- Keeps a travelling carriage from tipping, by running along a second, fixed shaft. The carriage's main bushes, 100 mm behind, already fix it front to rear.
- Datum: axis of that shaft, ground to 9.95 mm.
- The carriage's flat underside lies 12 mm above the axis. Two M3 screws come down through it, 12 mm apart along the travel and 12 mm behind the axis, and reach 8 mm below that face.
- Load: up to 150 N, up or down, if the machine's arm jams.
- Travel 320 mm at 200 mm/s, without grease.
- The two shafts may be out of parallel by some tenths of a millimetre.
- At the right stop a motor stands 10.8 mm from the slider's middle. The floor is 18.5 mm below the axis.
- Yearly need: 800.

The shaft may guide only up and down; a closed bore would fight the main bushes. So the slider is a fork, open to the front. Its gap is 10.06 mm on a 9.95 mm shaft, and it ends about 1 mm behind the shaft, which leaves room for shafts that are not parallel.

Acetal runs dry on ground steel, so the block needs no bush. It is milled from bar as one outline, 20 mm long, which passes the motor by 0.8 mm. Inner corners have a 3.2 mm radius for the cutter.

The lower prong is 5 mm thick and takes the load when the carriage lifts. At its root 150 N x 6 mm over a section of 20 x 5 mm gives 11 MPa, well within acetal's strength. The upper prong is 7 mm.

The M3 threads are 10 mm deep and lie behind the gap, in solid material.

CAD program (build123d, mm):

```python
"""Guide slider. The shaft's axis runs along x at y = -126, z = 30; x = 0 is the slider's middle, and its front is toward -y."""

import math
from functools import cache
from typing import NamedTuple
from build123d import *

DOWN = (0, 0, -1)
RIGHT = (1, 0, 0)
PITCH = {2: 0.4, 2.5: 0.45, 3: 0.5, 4: 0.7, 5: 0.8, 6: 1}
LEAD_IN = 0.4
DRILL_POINT = 140
REAM_STOCK = 0.2
GUIDE_D = 10
GUIDE_AT = (-126, 30)
CARRIAGE_TOP = 50
CARRIAGE_T = 8
OUTRIGGER_X, OUTRIGGER_W = -10, 20
UNDERSIDE = CARRIAGE_TOP - CARRIAGE_T
SLIDER_YS, SLIDER_Z, SLIDER_SCREW_Y = (-134, -108), 20, -114


class Holes(NamedTuple):
    """Like holes: "drill", "flat" (a flat floor), "tap", "ream", "seat" (bored to a shoulder) or "sink" (only the mouth)."""

    kind: str
    d: float
    places: list
    way: tuple
    depth: float = 0
    blind: bool = False
    mouth: float = 0
    angle: float = DRILL_POINT

    @property
    def core(self):
        """The drill's diameter."""
        return {"tap": self.d - PITCH.get(self.d, 0), "ream": round(self.d - REAM_STOCK, 1)}.get(self.kind, self.d)

    @property
    def drilled(self):
        """How deep the drill's full diameter goes."""
        return self.depth + self.blind * {"tap": 2 * PITCH.get(self.d, 0), "ream": 0.6}.get(self.kind, 0)

    @property
    def point(self):
        return self.core / 2 / math.tan(math.radians(self.angle / 2)) * (self.kind not in ("flat", "seat"))


def tapped(d, places, way, depth, blind=False):
    return Holes("tap", d, places, way, depth, blind, d + LEAD_IN)


def facing(at, way, across=None):
    """The place whose z points along way."""
    return Location(Plane(at, x_dir=across, z_dir=way))


def outline(corners, plane=Plane.XY):
    """A sketch through corners (x, y) or (x, y, radius)."""
    area = sum(a[0] * b[1] - a[1] * b[0] for a, b in zip(corners, [*corners[1:], corners[0]]))
    with BuildSketch(plane) as sketch:
        Polygon(*[c[:2] for c in corners][:: 1 if area > 0 else -1], align=None)
        for x, y, radius in (c for c in corners if len(c) == 3):
            fillet(sketch.vertices().sort_by_distance((x, y, 0))[0], radius)
    return sketch.sketch


def turned(corners):
    """A solid of revolution about z through corners (radius, z)."""
    with BuildPart() as part:
        revolve(outline(corners, Plane.XZ), Axis.Z)
    return part.part


def drill(table):
    """Cuts a table of holes into the part being built."""
    for h in table:
        r, mouth = h.d / 2, max(h.mouth, h.d) / 2
        wall = [(0, 0), (mouth, 0), (r, mouth - r), (r, h.depth)]
        if h.blind:
            wall += [(h.core / 2, h.depth), (h.core / 2, h.drilled)]
        wall.append((0, h.drilled + h.point * h.blind))
        cutter = turned([c for c, before in zip(wall, wall[-1:] + wall) if math.dist(c, before) > 1e-6])
        add([facing(at, h.way) * cutter for at in h.places], mode=Mode.SUBTRACT)


SLIDER_SCREWS = [(OUTRIGGER_X + s * 6, SLIDER_SCREW_Y) for s in (-1, 1)]
SLIDER_HOLES = [tapped(3, [(x - OUTRIGGER_X, y, UNDERSIDE) for x, y in SLIDER_SCREWS], DOWN, 10, True)]


@cache
def make_guide_slider():
    """A fork on the guide shaft: it holds the carriage up and down, and floats front to rear."""
    (front, rear), (y, z), gap = SLIDER_YS, GUIDE_AT, GUIDE_D / 2 + 0.03
    fork = [(front, SLIDER_Z), (rear, SLIDER_Z), (rear, UNDERSIDE), (front, UNDERSIDE), (front, z + gap + 1), (front + 1, z + gap), (y + 6, z + gap, 3.2), (y + 6, z - gap, 3.2), (front + 1, z - gap), (front, z - gap - 1)]
    with BuildPart() as slider:
        extrude(outline(fork, Plane.YZ.offset(-OUTRIGGER_W / 2)), OUTRIGGER_W, dir=RIGHT)
        drill(SLIDER_HOLES)
    return slider.part


result = make_guide_slider()
```
